The body of an indoor walking robot, 20 a year, joins three 22.6 × 12.2 mm servos, two rear hips, a cell and a circuit board. With x forward and y left from the midpoint between the front hips, and z from the table, the upright servos have shafts at (0, ±21) and ears resting at z 18.5; the third's shaft lies along x at y 0, z 34.2, its ears at x -12.4; the rear hips turn on 4.5 mm bushes at (-56.5, ±21), whose legs rest at z 27.3; and the board lies against the body at z 13. An 18.4 mm cell, 64.8 to 66.5 mm long, lies across at x -40.7, z 30.3, between spring contacts screwed down at y ±22, and must go in and out by hand, while a rear foot may push up with 2.4 N, 31 mm outside its hip.

Twenty frames a year suit a PLA print, laid on its flat underside. The board and servo ears fix a 5.5 mm plate, about 79 × 60 mm. Windows with 0.3 mm total play hold the upright servos; a 0.8 mm deep seat and an ear slot locate the third.

The rear posts make each bore 14.3 mm high. A foot's 2.4 × 31 = 74 N mm then becomes a couple of only 5 N. The bores are reamed to 4.6 mm for the bushes.

Ribs and chocks form an 18.8 mm cradle, and a 14 mm hole lets a finger push the cell out. Two catches hold it down. They bend across the layers, so they taper from 2.2 to 0.9 mm and have R2 roots. Springing 0.4 mm over 17 mm gives about 3 × 3000 × 0.4 × 1.5 / (2 × 17²) = 9 MPa. End walls 66.8 mm apart shield the contacts and take knocks from the cell.

CAD program (CadQuery, mm):

```python
"""Frame."""

import math
import cadquery as cq

SIDES = (1, -1)  # left, right
HIP_Y = 21
WHEELBASE = 56.5
SERVO_L, SERVO_W = 22.6, 12.2
SERVO_NOSE = SERVO_W / 2  # from the shaft to the near end of the case
SERVO_MID = SERVO_NOSE - SERVO_L / 2
SERVO_BELOW, SERVO_ABOVE = 15.9, 6.8
EAR_T = 2.5
EAR_PITCH = 27.8
SEAT_PLAY = 0.3  # round a servo
PIVOT_PLAY = 0.1
LEAD_IN, SMALL_LEAD_IN = 0.4, 0.3
M2_HOLE = 2.2
PILOT_D = 1.6
M2_NUT_FLATS = 4
PIVOT_BUSH_D = 4.5
PIVOT_BORE = PIVOT_BUSH_D + PIVOT_PLAY
DECK, PLATE_T = 18.5, 5.5
BELLY = DECK - PLATE_T
BAY_HALF, WAIST_HALF = 30, 29
NOSE_X, NOTCH_X, NOTCH_HALF, TAIL_X = 13.5, 7, 10, -58
PLATE_HALF = [(NOTCH_X, NOTCH_HALF), (NOSE_X, NOTCH_HALF), (NOSE_X, BAY_HALF), (-19, BAY_HALF), (-29, WAIST_HALF),
              (-59.5, WAIST_HALF), (-65.5, 23.5), (-65, 14.5), (TAIL_X, 7)]
PLATE_CORNER_R = 2
POST_TOP, POST_L, POST_W, POST_FOOT = 27.3, 11, 11, 2.3
SEAT_DEPTH = 0.8
TILT_X = -12.4  # underside of the tilt servo's ears
TILT_Z = DECK - SEAT_DEPTH + SERVO_L - SERVO_NOSE
WINDOW_X, WINDOW_L = -27.3, 5
TIE_SLOT = (3.6, 1.6)
FRONT_EARS, REAR_EARS = ([(SERVO_MID + end * EAR_PITCH / 2, side * HIP_Y) for side in SIDES] for end in (1, -1))
LEAD_NOTCH_W, LEAD_NOTCH = M2_NUT_FLATS + 0.1, 1.7  # a swing servo's lead passes the plate under the front ear
EAR_NUT_Z = DECK - 2.4  # roof of the pocket that keeps the front ear's nut from turning
TILT_EAR = (TILT_X - EAR_T, 0, TILT_Z + SERVO_MID - EAR_PITCH / 2)  # where the tilt servo's lower ear is screwed to the frame
TILT_PILOT_DEPTH, CHANNEL_W = 7, 4.4  # that screw and its driver come from the nose, along a channel in the belly
CELL_D = 18.4
CELL_X = -40.7
CELL_Z = 30.3
CRADLE_D = 18.8
RIB_Y, RIB_T, RIB_TIP = 8.8, 3, 3
CHOCK_Y, CHOCK_W, CHOCK_TOP, CHOCK_TIP, CHOCK_FOOT = 20.5, 7, 26.9, -29.5, -25.5
CRADLE_SPLIT = CELL_X + 4.5  # where the ribs end and the chocks begin
CATCH_W, CATCH_ROOT, CATCH_TIP, CATCH_TOP, CATCH_ROOT_R = 4.5, 2.2, 0.9, 37, 2
CATCH_ANGLE, CATCH_PLAY = 34, 0.25  # the nose stands so far above the cell's middle, and so far off its sleeve
EJECT_D = 14  # a fingertip pushes the cell out from below
MARK_Y, MARK_L, MARK_W, MARK_DEPTH = 13.5, 5, 1.2, 0.6  # plus and minus, sunk in the deck under the cell
LONGEST_CELL = 66.5
STOP_Y = (LONGEST_CELL + SEAT_PLAY) / 2
END_W, END_TOP, END_WALL, END_LEAD_IN = 11, 29, 1.2, 1
CORBEL_Y, END_Y = 31, 35.5
CONTACT_W = 6
GROOVE_DEPTH = 1
GROOVE_Z = DECK - GROOVE_DEPTH
CONTACT_SCREW_Y, CONTACT_HEEL = 22, 3.5
CONTACT_SEAT, FOOT_ROOM, GROOVE_BEVEL = 2.6, 1, 1.4  # beyond the screw's seat the floor falls away, so that foot and leaf spring as one: 2.7 mm to the back wall
SPACER_HOLE = 4.2
BOARD_X = CELL_X
SOCKET_X, SOCKET_Y = BOARD_X + 5.5, 16  # middle of each socket's row of pins
PH_WAYS = {1: 7, -1: 6}  # the left plug has one way more, left empty, so that the two can't be swapped
PH_PITCH = 2
PH_ROW = {side: (ways - 1) * PH_PITCH for side, ways in PH_WAYS.items()}
MODULE_X = BOARD_X + 14.2
MODULE_PINS = 6
RELIEF_W, RELIEF_DEPTH = 3, 2.3  # pockets in the belly over the soldered pins
COVER_SCREWS = [(6.2, side * 26.5) for side in SIDES]
EDGE_BEVEL = 0.5  # along the deck's edge, ahead of the cradle
TIE_T = 1
SIDE_TIE_X = -12.2
TILT_TIE_X = 1.8
PITCH = 2.54
CORE_D = 1.2
BUNDLE_Y = HIP_Y - SERVO_W / 2 - 2 * CORE_D


def sin(degrees):
    return math.sin(math.radians(degrees))


def cos(degrees):
    return math.cos(math.radians(degrees))


def tan(degrees):
    return math.tan(math.radians(degrees))


def both_halves(half):
    """An outline from the points of its half on +y."""
    return half + [(x, -y) for x, y in reversed(half)]


def mouths(part, diameter, *heights):
    """The rims of the upright holes of one diameter, at the heights given."""
    return [e for e in part.edges("%CIRCLE").vals()
            if abs(e.radius() - diameter / 2) < 0.001 and any(abs(e.Center().z - z) < 0.001 for z in heights)]


on_deck = cq.Workplane("XY", origin=(0, 0, DECK))
on_belly = cq.Workplane("XY", origin=(0, 0, BELLY))

plate = (
    cq.Workplane("XY", origin=(0, 0, BELLY))
    .polyline(both_halves(PLATE_HALF)).close()
    .extrude(PLATE_T)
    .edges("|Z").filter(lambda e: abs(e.Center().x - NOTCH_X) > 0.1)
    .fillet(PLATE_CORNER_R)
)
frame = plate.faces("<Z").edges().chamfer(LEAD_IN).faces(">Z").edges().chamfer(EDGE_BEVEL)

# the deck keeps its full width under the cradle and the posts
rear = (
    cq.Workplane("XY", origin=(CHOCK_FOOT - WHEELBASE, 0, DECK - EDGE_BEVEL))
    .box(WHEELBASE, 2 * BAY_HALF, EDGE_BEVEL, centered=(False, True, False))
)
frame = frame.union(plate.intersect(rear))

# posts of the rear hips, with a sloping back
post_foot = cq.Sketch().rect(POST_L + POST_FOOT, POST_W).vertices().fillet(3)
post_top = cq.Sketch().rect(POST_L, POST_W).vertices().fillet(3)
for side in SIDES:
    post = (
        cq.Workplane("XY", origin=(-WHEELBASE - POST_FOOT / 2, side * HIP_Y, DECK))
        .placeSketch(post_foot, post_top.moved(cq.Location(cq.Vector(POST_FOOT / 2, 0, POST_TOP - DECK))))
        .loft()
    )
    frame = frame.union(post)

# cradle of the cell: two ribs behind and under it, two chocks in front
rib = [(TAIL_X, DECK), (CRADLE_SPLIT, DECK), (CRADLE_SPLIT, CELL_Z), (CELL_X - CRADLE_D / 2 - RIB_TIP, CELL_Z)]
chock = [(CRADLE_SPLIT, DECK), (CHOCK_FOOT, DECK), (CHOCK_TIP, CHOCK_TOP), (CRADLE_SPLIT, CHOCK_TOP)]
cell = (
    cq.Workplane("XZ", origin=(CELL_X, 0, CELL_Z + (CRADLE_D - CELL_D) / 2))
    .circle(CRADLE_D / 2)
    .extrude(LONGEST_CELL / 2, both=True)
)
for outline, y, width in ((rib, RIB_Y, RIB_T), (chock, CHOCK_Y, CHOCK_W)):
    for side in SIDES:
        support = (
            cq.Workplane("XZ", origin=(0, side * y, 0))
            .polyline(outline).close()
            .extrude(width / 2, both=True)
            .cut(cell)
        )
        frame = frame.union(support)

# catches over the cell; they bend across the layers, so they taper and their roots are rounded
inner, nose_r = CELL_X + CRADLE_D / 2, CELL_D / 2 + CATCH_PLAY
nose_x, nose_z = CELL_X + nose_r * cos(CATCH_ANGLE), CELL_Z + nose_r * sin(CATCH_ANGLE)
neck_z = nose_z - (inner - nose_x) / tan(CATCH_ANGLE)
foot_start, foot_end = inner - 1.5 * CATCH_ROOT_R, inner + CATCH_ROOT + 1.5 * CATCH_ROOT_R
catch = [(foot_start, DECK - EDGE_BEVEL), (foot_end, DECK - EDGE_BEVEL), (foot_end, DECK),
         (inner + CATCH_ROOT, DECK), (inner + CATCH_TIP, neck_z), (inner + CATCH_TIP / 2, CATCH_TOP),
         (inner - CATCH_TIP / 2, CATCH_TOP), (nose_x, nose_z), (inner, neck_z), (inner, DECK), (foot_start, DECK)]
for side in SIDES:
    frame = frame.union(
        cq.Workplane("XZ", origin=(0, side * (WAIST_HALF - CATCH_W / 2), 0))
        .polyline(catch).close()
        .extrude(CATCH_W / 2, both=True)
        .edges("|Y")
        .filter(lambda e: abs(e.Center().z - DECK) < 0.01 and inner - 0.1 < e.Center().x < inner + CATCH_ROOT + 0.1)
        .fillet(CATCH_ROOT_R)
    )

# end walls on corbels, each with a groove that clocks its contact and leaves foot and leaf room to spring
heel, back, sump = CONTACT_SCREW_Y - CONTACT_HEEL - SEAT_PLAY, END_Y - END_WALL, GROOVE_Z - FOOT_ROOM
for side in SIDES:
    across = cq.Plane(origin=(CELL_X, 0, 0), xDir=(0, side, 0), normal=(side, 0, 0))
    wall = (
        cq.Workplane(across)
        .polyline([(CHOCK_Y, BELLY), (CORBEL_Y, BELLY), (END_Y, BELLY + END_Y - CORBEL_Y), (END_Y, END_TOP),
                   (STOP_Y + END_LEAD_IN, END_TOP), (STOP_Y, END_TOP - END_LEAD_IN), (STOP_Y, DECK), (CHOCK_Y, DECK)])
        .close()
        .extrude(END_W / 2, both=True)
    )
    groove = (
        cq.Workplane(across)
        .polyline([(heel, GROOVE_Z), (CONTACT_SCREW_Y + CONTACT_SEAT, GROOVE_Z), (back - GROOVE_BEVEL, sump),
                   (back, sump + GROOVE_BEVEL), (back, END_TOP), (heel, END_TOP)])
        .close()
        .extrude((CONTACT_W + SEAT_PLAY) / 2, both=True)
    )
    frame = frame.union(wall).cut(groove)

# windows for the swing servos' cases; a seat for the tilt servo, and a slot for its lower ear
frame = frame.cut(
    on_deck.pushPoints([(SERVO_MID, side * HIP_Y) for side in SIDES])
    .rect(SERVO_L + SEAT_PLAY, SERVO_W + SEAT_PLAY)
    .extrude(-PLATE_T)
)
frame = frame.cut(
    on_deck.pushPoints([(TILT_X + (SERVO_BELOW - SERVO_ABOVE) / 2, 0)])
    .rect(SERVO_BELOW + SERVO_ABOVE + SEAT_PLAY, SERVO_W + SEAT_PLAY)
    .extrude(-SEAT_DEPTH)
)
deck = max((f for f in frame.faces("|Z").vals() if abs(f.Center().z - DECK) < 0.001), key=lambda f: f.Area())
rims = [e for rim in deck.innerWires() if rim.Center().x > CHOCK_FOOT + 1 for e in rim.Edges()]
frame = frame.newObject(rims).chamfer(LEAD_IN)
slot, floor = (EAR_T + SEAT_PLAY) / 2, DECK - SEAT_DEPTH
frame = frame.cut(
    cq.Workplane(cq.Plane(origin=(TILT_EAR[0] + slot, 0, 0), xDir=(0, 0, 1), normal=(0, 1, 0)))
    .polyline(both_halves([(floor, slot + LEAD_IN), (floor - LEAD_IN, slot), (BELLY, slot)])).close()
    .extrude((SERVO_W + SEAT_PLAY) / 2, both=True)
)

# channel and pilot for the screw of that ear; under the servo the channel is open to the seat
for length, height in ((NOTCH_X - TILT_X, TILT_EAR[2] + CHANNEL_W / 2 - BELLY), (SERVO_BELOW + SEAT_PLAY / 2, PLATE_T)):
    frame = frame.cut(
        cq.Workplane("XY", origin=(TILT_X, 0, BELLY))
        .box(length, CHANNEL_W, height, centered=(False, True, False))
    )
frame = (
    frame.copyWorkplane(cq.Workplane("YZ", origin=TILT_EAR))
    .cskHole(PILOT_D, PILOT_D + 2 * SMALL_LEAD_IN, 90, TILT_PILOT_DEPTH)
)

# notches for the swing servos' leads, which run into the holes and nut pockets of the front ears' screws
frame = frame.cut(
    on_deck.pushPoints([(SERVO_NOSE + SEAT_PLAY / 2, side * HIP_Y) for side in SIDES])
    .rect(2 * LEAD_NOTCH, LEAD_NOTCH_W)
    .extrude(-PLATE_T)
)
frame = frame.cut(on_belly.pushPoints(FRONT_EARS).polygon(6, LEAD_NOTCH_W / cos(30)).extrude(EAR_NUT_Z - BELLY))
frame = frame.cut(on_deck.pushPoints(FRONT_EARS).circle(M2_HOLE / 2).extrude(-PLATE_T))

# window under the horn, and slots for the ties
frame = frame.cut(
    on_deck.pushPoints([(WINDOW_X, 0)])
    .rect(WINDOW_L, SERVO_W + SEAT_PLAY)
    .extrude(-PLATE_T)
    .edges("|Z").fillet(1)
)
frame = frame.cut(
    on_deck.pushPoints([(TILT_TIE_X, side * (SERVO_W + TIE_SLOT[1]) / 2) for side in SIDES])
    .rect(*TIE_SLOT)
    .extrude(-PLATE_T)
)
frame = frame.cut(
    on_deck.pushPoints([(SIDE_TIE_X, side * BUNDLE_Y + side * (CORE_D - TIE_T / 2)) for side in SIDES])
    .rect(TIE_SLOT[0], TIE_SLOT[1] + 2 * CORE_D)
    .extrude(-PLATE_T)
)

# pockets over the board's pins, polarity marks, the finger hole, and holes for the contacts' spacers
pin_rows = [(SOCKET_X, side * SOCKET_Y, PH_ROW[side]) for side in SIDES] + [(MODULE_X, 0, (MODULE_PINS - 1) * PITCH)]
for x, y, row in pin_rows:
    frame = frame.cut(
        on_belly.pushPoints([(x, y)])
        .rect(RELIEF_W, row + RELIEF_W)
        .extrude(RELIEF_DEPTH)
        .edges("|Z").fillet(0.5)
    )
frame = frame.cut(
    on_deck.pushPoints([(CELL_X, side * MARK_Y) for side in SIDES]).rect(MARK_L, MARK_W).extrude(-MARK_DEPTH)
)
frame = frame.cut(on_deck.pushPoints([(CELL_X, MARK_Y)]).rect(MARK_W, MARK_L).extrude(-MARK_DEPTH))
frame = frame.cut(on_deck.pushPoints([(CELL_X, 0)]).circle(EJECT_D / 2).extrude(-PLATE_T))
frame = frame.cut(
    on_deck.pushPoints([(CELL_X, side * CONTACT_SCREW_Y) for side in SIDES]).circle(SPACER_HOLE / 2).extrude(-PLATE_T)
)

# bores of the rear hips, and pilots of the rear ears' screws
frame = frame.cut(
    on_belly.pushPoints([(-WHEELBASE, side * HIP_Y) for side in SIDES]).circle(PIVOT_BORE / 2).extrude(POST_TOP - BELLY)
)
frame = frame.cut(on_deck.pushPoints(REAR_EARS).circle(PILOT_D / 2).extrude(-PLATE_T))
frame = frame.newObject(
    mouths(frame, PIVOT_BORE, POST_TOP) + mouths(frame, PILOT_D, DECK) + mouths(frame, SPACER_HOLE, GROOVE_Z)
).chamfer(SMALL_LEAD_IN)

# pilots of the belly cover's screws
frame = (
    frame.copyWorkplane(cq.Workplane(cq.Plane(origin=(BOARD_X, 0, BELLY), xDir=(1, 0, 0), normal=(0, 0, -1))))
    .pushPoints(COVER_SCREWS)
    .cskHole(PILOT_D, PILOT_D + 2 * SMALL_LEAD_IN, 90, PLATE_T)
)

result = frame
```
